A toy's grey drum repeats a pattern of eight beats, and all its sides look alike. A bright mark on one of them shows the child where the pattern starts.

- It goes on the drum's rim, radius 23.7 mm, between two raised channels that leave 13.9 mm free round the curve.
- The rim is 30.4 mm long. It has a 0.2 mm step down 7.6 mm to each side of its middle, and falls about 0.5 mm in all toward each end.
- Levers pass about 28 mm from the axis and must not touch it.
- Fingers rub it whenever the drum is turned by hand.
- It is put on by hand at the packing table, 100,000 a year.

A plain rectangle of self-adhesive PET film does this. PET stands up to rubbing fingers better than paper, and a steel-rule die cuts it cheaply.

At 10 mm round the curve, it leaves about 2 mm to the channel on each side, enough to place it by hand without riding up a wall. At 25.5 mm along the rim, it leaves about 2.5 mm at each end, so no edge hangs over where a finger could lift it.

The film is 0.2 mm thick. It bends round the rim and bridges the two small steps. Its face lies 23.9 mm from the axis, about 4 mm clear of the levers. It is left blank, so it needs no printing.

The model, in FreeCAD:

```python
"""Label. Blank film, its first edge on the x axis, curved down to the drum's rim."""

from math import degrees

import FreeCAD as App
import Part
from FreeCAD import Vector

RIM_R = 23.7
LABEL = (25.5, 10, 0.2)


def oblong(x, z):
    return Part.Face(Part.makePolygon([
        Vector(x[0], 0, z[0]),
        Vector(x[0], 0, z[1]),
        Vector(x[1], 0, z[1]),
        Vector(x[1], 0, z[0]),
        Vector(x[0], 0, z[0]),
    ]))


def about(middle, size):
    return middle - size / 2, middle + size / 2


width, length, thick = LABEL
label = oblong(about(0, width), (0, thick)).revolve(
    Vector(0, 0, -RIM_R), Vector(-1, 0, 0), degrees(length / RIM_R)
)

result = label
Part.show(result)
```
